A pipette's first stop is a spring-loaded disc. This part holds the disc, and labs shift it to recalibrate.

- Datum: the disc's upper face at the first stop, on the plunger's axis.
- Disc: 8 mm across, 0.5 mm thick, pushed up with 13.6 N by a spring 7.8 mm outside. A 6 mm collar comes from above and pushes it down 3 mm.
- The spring stands on a plug with an M9 x 0.75 thread, which is screwed in from below, from 15.5 to 11 mm under the datum. The plug takes the thumb's 45 N.
- The surrounding support is tapped M12 x 0.75 from 2.4 mm above the datum to 6.3 mm below. Under that its bore is smooth, 12.0 to 12.2 mm.
- Adjust at least 10 µL either way, in 1 µL steps, with a pin through a port 5 mm wide and 2.4 mm high, centred 13.4 mm below. 1 mm is 20.1 µL.
- The setting must hold for a year.
- Quantity: 20,000 a year.

Turning the part in its thread moves the stop. One turn is 0.75 × 20.1 = 15 µL, so 15 flutes round the lower end make each step 1 µL, and one turn either way covers the 10 µL asked for. The flutes are 4.5 mm high, so they still face the port after a full turn up or down.

It is moulded in acetal, which turns smoothly in the support, with a core that unscrews from the plug's thread. The core's nose, which forms the bore above, is 8.43 mm wide next to the thread. It would scrape a full M9 x 0.75 thread on its way out, as that leaves only 8.19 mm between its crests. So the crests are cut back to 8.5 mm, which the program gives as a note, since it draws the thread as a plain 9 mm bore. They are still 0.25 mm deep, and over six turns the thumb's 45 N shears them with only about 1 MPa.

A 1.2 mm rim at the top holds the disc down against its spring. Its 6.6 mm hole lets the collar through to the disc. The bore below is 8.2 mm, just wider than the disc, and opens slightly downward.

An O-ring in a groove 10.5 mm across keeps the setting by friction. The bore leaves its 1 mm cord about 0.78 mm, a squeeze of 22%. The section is smallest at this groove, where the wall is about 1 mm, and the thumb's push gives only 45 / 31 = 1.5 MPa there.

CAD program (build123d, mm):

```python
"""Holder. Its rim is the first stop. A pin through the handle's port levers it round to calibrate, 1 uL a flute, and an O-ring keeps that setting. Z = 0 is its lower end, 15.5 mm under the datum."""

from math import radians, tan
from build123d import *

DRAFT = 0.6
ON_BASE = (Align.CENTER, Align.CENTER, Align.MIN)
stroke = 15
washer_d = 8
washer_t = 0.5
stop_collar_d = 6
stop_collar_h = 4
spindle_z = 198
disc_z = spindle_z - stop_collar_h - stroke - washer_t
holder_z = 163.5
holder_thread = 12
holder_thread_len = 9
holder_rim = 1.2
plug_thread = 9  # M9 x 0.75, drawn plain; its crests are cut back to 8.5, so that the core's 8.43 nose unscrews past them
plug_h = 4.5
holder_ring_d = 10.5
holder_cord = 1
holder_ring_at = 6.1
holder_flutes = 15
holder_h = disc_z + washer_t + holder_rim - holder_z


def lean(height):
    """What the draft adds to a diameter over this height."""
    return 2 * height * tan(radians(DRAFT))


def revolved(*corners, arc=360, mode=Mode.ADD):
    """Revolves an outline of (diameter, height) corners about Z; an arc of -180 is the front half."""
    with BuildSketch(Plane.XZ) as outline:
        Polygon(*[(d / 2, z) for d, z in corners], align=None)
    return revolve(outline.sketch, Axis.Z, arc, mode=mode)


plain, rim, bore, shank = holder_h - holder_thread_len, holder_h - holder_rim, washer_d + 0.2, holder_thread - 0.2
with BuildPart() as holder:
    revolved((plug_thread, 0), (shank - lean(plain), 0), (shank, plain), (holder_thread, plain), (holder_thread, holder_h),
             (stop_collar_d + 0.6, holder_h), (stop_collar_d + 0.6, rim), (bore, rim), (bore + lean(rim - plug_h), plug_h), (plug_thread, plug_h))
    low, high = holder_ring_at - 0.7 * holder_cord, holder_ring_at + 0.7 * holder_cord
    revolved((holder_ring_d, low), (holder_thread, low), (holder_thread, high), (holder_ring_d, high), mode=Mode.SUBTRACT)
    with PolarLocations(shank / 2 + 0.1, holder_flutes, 90):
        Cone(0.7, 0.6, plug_h, align=ON_BASE, mode=Mode.SUBTRACT)

result = holder.part
```
